Cover a machine's aluminium bed against spilt epoxy and solvent. The bed is 1,056 x 846 x 15, corner radius 33, on a 1,060 x 850 frame. Forty a year; the load is a leaning hand. Datum: middle of the frame's front, x right, y back.

Standing on the bed, through the cover:
- rails 20 wide at x -315 and 175, y 85 to 665
- drive 60 wide at x -70, y 134 to 783; its front block is slid on from 12 further forward
- posts 40 wide at x -456 and 410, y 602 to 690
- bars 16 square at (-385, 792), (339, 792)

Cable holes in the bed:
- 50: (465, 740)
- 40: (400, 500)
- 25: (390, 125), (-120, 750), (222, 520), (-60, 92)

Screws into the bed:
- M4: x 310, 390, 470 at y 177; x 333, 502 at y 227.5, 507.5; x ±150, ±450 at y 812
- M3: (367.5, 349), (402.5, 349), (215, 465), (229, 465)

Epoxy is scraped and wiped off with solvent, so paint would not last. I use 1 mm stainless 304, polished. The bed carries the load, so the sheet can be thin.

All four edges bend down over the bed's 15 mm edge and finish flush with the frame, so a spill that reaches an edge runs off outside. The bends stop 36 mm from each corner. There the flat sheet follows the bed's radius, and no corner has to be drawn or welded.

Rails, posts and bars get 1 mm of clearance all round, and the drive 2 mm at its sides. These parts stand on the bed, and the skin never lies under a precision seat. Cable holes are 2 mm larger than those in the bed, and screw holes are 5.5 mm, so the skin need not line up exactly. The screws of the parts that stand on it also hold it down, but only on the right and along the back.

Left of x 150 there are just two screws, both at the back, and the carriages on the rails would pass only 1.6 mm above a skin laid straight on the bed, so a bulge there would catch. The screws alone don't hold it well enough, so I stick it to the bed as it is laid, with double-sided tape, 12 mm wide and 0.2 mm thick: along both sides of each rail's opening, 8 mm back from it, and along the front and left edges. The tape lifts the skin, and leaves the carriages 1.4 mm.

A spill that reaches an open gap runs in and lies on the bare bed. Once the rails, posts and bars stand, their gaps are therefore filled with silicone, flush with the skin. The drive's opening stays open. Once the drive stands, a bead of silicone 3 mm high and 4 mm wide is laid on the skin round this opening, 5 mm back from its ends and 38 mm back from its sides. So far out, it passes outside the drive's cover, whose front comes down to within 1 mm of the skin, and outside the sensors' leads and the cable hole at (-120, 750). The drive's moving parts pass more than 6 mm above the skin, so they clear it. A deeper spill, or one that falls inside the bead or runs down off the drive's cover, still reaches the bed.

The model, in build123d:

```python
"""Deck skin; z = 0 is the top of the bed. The rails, drive, posts and bars stand on the bed through its openings."""

import math
from build123d import *

X, Y, Z = Vector(1, 0, 0), Vector(0, 1, 0), Vector(0, 0, 1)
CUT = Mode.SUBTRACT


def grid(xs, ys, zs):
    """All the points that have one of these x, y and z."""
    many = lambda v: v if isinstance(v, (list, tuple)) else [v]
    return [(x, y, z) for x in many(xs) for y in many(ys) for z in many(zs)]


def row(count, pitch, middle=0):
    return [middle + (k - (count - 1) / 2) * pitch for k in range(count)]


def pair(half, middle=0):
    return (middle - half, middle + half)


def moved(points, by):
    return [tuple(Vector(p) + Vector(by)) for p in points]


POST_R = 35
WIDTH = 1060
DEPTH = 850
PLATE_T, SKIN_T, DECK_SET = 15, 1, 2
SEAT_PLAY = 2
Y_CHAIN_X = 222
CABLE_HOLES = {"riser": (465, 740, 50), "console": (390, 125, 25), "housing": (400, 500, 40), "y axis": (-120, 750, 25), "y chain": (Y_CHAIN_X, 520, 25), "y cover": (-60, 92, 25)}
GUIDE_20 = dict(w=20, h=17.5, waist=14.6, pitch=60, m=5, hole=6, head=9.5, sink=8.5, top=30, gap=4.6, wide=44, long=77.5, steel=50.5, bx=36, by=32, deep=6, screw=20, fix=16)
BUFFERS = {"X": 15, "Y": 20, "Z": 7}
TAIL_SLIDE = 12
MOTOR_AT = 84
MOTOR = 60
MOTOR_L = 99
TAIL_BLOCK = 16
NUT_HOUSING = 50
BODY_FLOOR = 8
X_MID = -23
X_FLOOR_Y = 612
BRIDGE_POSTS = pair(433)
STAYS = pair(362)
BRIDGE_FOOT = 40
BRIDGE_D = 88
BRIDGE_LEDGE = 18
BRIDGE_Y = X_FLOOR_Y + BODY_FLOOR - BRIDGE_LEDGE
GUARD_Y = 800
STAY = 16
GUARD_FEET = row(4, 300)
Y_MID = -70
Y_AT = 220
Y_RANGE = (-25, 335)
Y_TAIL = Y_AT + Y_RANGE[0] - NUT_HOUSING / 2 - BUFFERS["Y"]
Y_FIXED = Y_AT + Y_RANGE[1] + NUT_HOUSING / 2 + BUFFERS["Y"]
Y_RAILS = pair(245)
Y_RAIL_L = 580
Y_RAIL_AT = (Y_TAIL + Y_FIXED) / 2
Y_CHAIN = dict(radius=48, high=15, wide=26, wall=2.5, link=18, foot=12, sole=4, m=3, pitch=14)
Y_CHAIN_END = 84
Y_CHAIN_FIXED = Y_AT + Y_CHAIN_END + sum(Y_RANGE) / 2
Y_CHAIN_SCREWS = grid(Y_CHAIN["foot"] / 2, row(2, Y_CHAIN["pitch"], Y_MID - Y_CHAIN_X), 0)
CONSOLE_X = 390
CONSOLE_BACK = 165
CONSOLE_FEET = row(3, 80)
FOOT_HOLE = 12
HOUSING_X = 345
HOUSING_Y = 200
HOUSING_D = 335
HOUSING_EDGE = [(0, 0), (0, 287), (65, 287), (101, 268), (145, 147), (145, 0)]
HOUSING_FEET = grid((-FOOT_HOLE, HOUSING_EDGE[-1][0] + FOOT_HOLE), pair(140, HOUSING_D / 2), 0)
AIR_VALVE_AT, AIR_VALVE_SCREWS = (385, 340, 0), grid(pair(17.5), 9, 0)


def facing(at, way=Z, x=None):
    """A place at a point, with its z along way."""
    return Location(Plane(origin=at, z_dir=way, x_dir=x or (Y if abs(Vector(way).X) > 0.9 else X)))


def rod(points, way, d, length, mode=Mode.ADD):
    with Locations(*[facing(p, way) for p in (points if isinstance(points, list) else [points])]):
        Cylinder(d / 2, length, align=(Align.CENTER, Align.CENTER, Align.MIN), mode=mode)


def drill(points, way, d, depth):
    rod(points, way, d, depth, CUT)


def outline(points, plane=Plane.XY):
    """A closed sketch through corners (x, y) or (x, y, radius)."""
    with BuildSketch(plane) as sketch:
        with BuildLine():
            Polyline(*[p[:2] for p in points], close=True)
        make_face()
        for radius in {p[2] for p in points if len(p) > 2}:
            round_ones = [p for p in points if p[2:] == (radius,)]
            fillet([v for v in sketch.vertices() if any(math.hypot(v.X - p[0], v.Y - p[1]) < 1e-6 for p in round_ones)], radius)
    return sketch.sketch


def rectangle(xs, ys, radius=0, plane=Plane.XY):
    return outline([(xs[i], ys[j], radius) if radius else (xs[i], ys[j]) for i, j in ((0, 0), (1, 0), (1, 1), (0, 1))], plane)


def beside(points, t):
    """The line that runs t to the left of a polyline, and the turn at each corner."""
    ways = [(Vector(*b) - Vector(*a)).normalized() for a, b in zip(points, points[1:])]
    line, turns = [], []
    for p, a, b in zip(points, ways[:1] + ways, ways + ways[-1:]):
        shift = Z.cross(a + b) * (t / (1 + a.dot(b)))
        line.append((p[0] + shift.X, p[1] + shift.Y))
        turns.append(a.cross(b).Z)
    return line, turns


def folded(points, t, plane):
    """The section of a sheet that lies to the left of a polyline; inside radius one thickness."""
    other, turns = beside(points, t)
    bend = lambda line, sign: [(*p, 2 * t if turn * sign > 0 else t) if abs(turn) > 1e-6 else p for p, turn in zip(line, turns)]
    return outline(bend(points, 1) + bend(other, -1)[::-1], plane)


def sweep_along(sketch, way, length, mode=Mode.ADD):
    extrude(sketch, amount=length, dir=way, mode=mode)


def across_x(x):
    return Plane.YZ.offset(x)


def across_y(y):
    return Plane.XZ.offset(-y)


def across_z(z):
    return Plane.XY.offset(z)


def on_y_axis(points):
    """Points given along and across the drive, as x and y on the bed."""
    return [(Y_MID - v, u, z) for u, v, z in points]


BRIDGE_AT, GUARD_POSTS = grid([X_MID + u for u in BRIDGE_POSTS], BRIDGE_Y, 0), grid([X_MID + u for u in STAYS], GUARD_Y - STAY / 2, 0)
COVER_SCREWS = grid([CONSOLE_X + x for x in CONSOLE_FEET], CONSOLE_BACK + FOOT_HOLE, 0) + moved(HOUSING_FEET, (HOUSING_X, HOUSING_Y, 0)) + grid(GUARD_FEET, GUARD_Y + FOOT_HOLE, 0)
VALVE_FEET, Y_CHAIN_FEET = moved(AIR_VALVE_SCREWS, AIR_VALVE_AT), on_y_axis(moved(Y_CHAIN_SCREWS, X * Y_CHAIN_FIXED))
Y_CHANNEL = (Y_TAIL - TAIL_BLOCK - TAIL_SLIDE - 1, Y_FIXED + MOTOR_AT + MOTOR_L + 2)


def deck_outline(z):
    return rectangle(pair(WIDTH / 2 - DECK_SET), (DECK_SET, DEPTH - DECK_SET), POST_R - DECK_SET, across_z(z))


w, start = WIDTH / 2, POST_R + 1
with BuildPart() as piece:
    sweep_along(deck_outline(0), Z, SKIN_T)  # stuck to the bed with tape, drawn without its 0.2
    sweep_along(folded([(w, -PLATE_T), (w, SKIN_T), (-w, SKIN_T), (-w, -PLATE_T)], SKIN_T, across_y(start)), Y, DEPTH - 2 * start)
    sweep_along(folded([(DEPTH, -PLATE_T), (DEPTH, SKIN_T), (0, SKIN_T), (0, -PLATE_T)], SKIN_T, across_x(start - w)), X, WIDTH - 2 * start)
    openings = [(pair(GUIDE_20["w"] / 2 + 1, Y_MID + v), pair(Y_RAIL_L / 2 + 1, Y_RAIL_AT)) for v in Y_RAILS]
    openings += [(pair(MOTOR / 2 + SEAT_PLAY, Y_MID), Y_CHANNEL)]
    openings += [(pair(BRIDGE_FOOT / 2 + 1, x), (y - 1, y + BRIDGE_D + 1)) for x, y, _ in BRIDGE_AT]
    openings += [(pair(STAY / 2 + 1, x), pair(STAY / 2 + 1, y)) for x, y, _ in GUARD_POSTS]
    for xs, ys in openings:  # their gaps are filled with silicone, all but the drive's, which has a bead round it
        sweep_along(rectangle(xs, ys, 1), Z, SKIN_T, CUT)
    drill(COVER_SCREWS + VALVE_FEET + Y_CHAIN_FEET, Z, 5.5, SKIN_T)
    for x, y, d in CABLE_HOLES.values():
        drill((x, y, 0), Z, d + 2, SKIN_T)

result = piece.part
```
